Two of these make a drone rotor that turns anticlockwise seen from above, and must give 265 N at 1820 rpm and 420 N at 2300 rpm within a 1.45 m circle. Each swings for folding on an upright steel sleeve 11.75 mm across, whose axis is the datum and lies 42 mm from the rotor's axis, between two 30 mm thrust washers with 18 mm between their faces. They work in sun, rain and chemical mist and are often broken, so they must be cheap at 800 a year; no composite lay-up or carbon-filled plastic is available.

A cheap blade that mustn't soften when wet points to injection moulding in PPS with 40 % glass, which is stiff and takes up no water.

The tip lies 669 mm from the pivot, for a 1.42 m rotor. The chord is widest, 106 mm, at 160 mm out and narrows to 14 mm at the tip, while the twist falls from 15° to 6.5°.

At 2300 rpm the blade, at an estimated 0.31 kg, pulls with 0.31 × 0.30 m × 241² = 5.4 kN. I make the eye 36 mm across and 18 mm thick with a 12 mm bore, so the sleeve's mean pressure is 5400 / (12 × 18) = 25 MPa. The blade rises 17 mm towards its tip, so that the pull works against the bending from lift.

A solid root would sink and hold voids. Flutes 2.3 mm wide thin its walls, and they run along the pull and round the eye, so they cut few of its load paths.

The model, in CadQuery:

```python
"""Anticlockwise blade. hand is 1 for a rotor that turns anticlockwise."""

import math
import cadquery as cq

BOTH = (-1, 1)
ROOT_T = 18
ROOT_D = 36
ROOT_BORE = 12
BLADE = [(3, 17, 15, 15, 0, 0.2), (28, 19, 20.5, 12.6, 0, 0.7), (52, 22, 30, 8.8, 8, 1.5), (82, 26, 57, 5.8, 14, 4), (115, 29, 70, 5.5, 15, 5.5),
         (160, 30, 72, 5.5, 15, 7.2), (230, 29, 66, 5.5, 14, 9), (310, 27, 58, 5.4, 12, 10.5), (390, 24, 50, 5.1, 10.5, 12), (470, 21, 42, 4.5, 9, 13.5), (550, 18, 34, 3.7, 8, 15),
         (610, 14, 28, 3, 7, 16), (650, 7, 24, 2.4, 6.5, 16.7), (669, -4, 18, 2, 6.5, 17)]
CAMBER = 0.045
FLUTE_W, FLUTE_BOW, EYE_WEB, FLUTE_OUT = 2.3, 12, 3.2, 27
EYE_ROOF = -EYE_WEB / 2
FLUTES = [[(0, FLUTE_BOW, EYE_ROOF), (6.5, 10.3, EYE_ROOF), (20, 11, 1.9), (40, 12.3, 2.5), (70, 12.3, 5.3), (86, 12.3, 5.5)],  # x, y and roof along each lower one
          [(7.2, 3.6, EYE_ROOF), (9, 3.6, EYE_ROOF), (20, 3.8, 2.5), (40, 4.7, 2.5), (70, 4.7, 4.4), (86, 4.7, 4)],
          [(7.2, -3.6, EYE_ROOF), (9, -3.6, EYE_ROOF), (20, -3.6, 2), (40, -3.2, 1.5), (70, -3, 2.8), (86, -3, 2.5)],
          [(0, -FLUTE_BOW, EYE_ROOF), (6.5, -10.3, EYE_ROOF), (20, -10.6, 0.2), (40, -10.4, -0.1), (70, -10.4, 1), (86, -10.4, 0.8)]]
Z = cq.Vector(0, 0, 1)


def tan(degrees):
    return math.tan(math.radians(degrees))


def camber_point(row, s, hand):
    """The middle of a blade's section, a share s of the chord behind the leading edge."""
    x, lead, trail, _, twist, rise = row
    y = lead - s * (lead + trail)
    return cq.Vector(x, hand * y, rise + y * tan(twist) + 4 * CAMBER * (lead + trail) * min(max(x - 28, 0) / 87, 1) * s * (1 - s))


def aerofoil(row, hand):
    shares = (1, 0.85, 0.65, 0.45, 0.28, 0.14, 0.05, 0.012)
    stations = [(s, 1) for s in shares] + [(0, 0)] + [(s, -1) for s in shares[::-1]]
    points = [camber_point(row, s, hand) + Z * (face * (1.3 * (row[3] - 0.4) * math.sqrt(s) * (1 - s) + 0.5 * s)) for s, face in stations]
    skin = cq.Edge.makeSpline(points, parameters=[-face * math.sqrt(s) for s, face in stations])
    return cq.Wire.assembleEdges([skin, cq.Edge.makeLine(points[-1], points[0])])


def blade_skin(hand):
    return cq.Solid.makeLoft([aerofoil(row, hand) for row in BLADE])


def blade_flutes(hand):
    def section(x, y, floor, face):
        points = [(x, hand * y + k * (FLUTE_W / 2 + out * tan(1)), floor + face * out) for k, out in ((-1, 13), (1, 13), (1, 0), (-1, 0))]
        return cq.Wire.makePolygon([cq.Vector(*p) for p in points], close=True)
    bows = [cq.Solid.revolve(cq.Face.makeFromWires(section(0, hand * FLUTE_BOW, face * EYE_WEB / 2, face)), 180, cq.Vector(0, 0, 0), Z) for face in BOTH]
    upper = [[*[(x, y, roof + EYE_WEB) for x, y, roof in flute[:3]], (FLUTE_OUT, flute[2][1], ROOT_T / 2)] for flute in FLUTES]
    return bows + [cq.Solid.makeLoft([section(*station, face) for station in flute], True) for face, flutes in ((-1, FLUTES), (1, upper)) for flute in flutes]


hand = 1

r, h = ROOT_D / 2, ROOT_T / 2
root = (
    cq.Workplane("XZ")
    .polyline([(0, -h), (r - 0.5, -h), (r, -1.3), (r, 1.3), (r - 0.5, h), (0, h)])
    .close()
    .revolve(360, (0, 0), (0, 1))
)
blade = (
    cq.Workplane(obj=blade_skin(hand))
    .union(root)
    .cut(cq.Workplane("XY").cylinder(ROOT_T, ROOT_BORE / 2))
    .cut(cq.Workplane("XY").newObject(blade_flutes(hand)))
)

result = blade
```
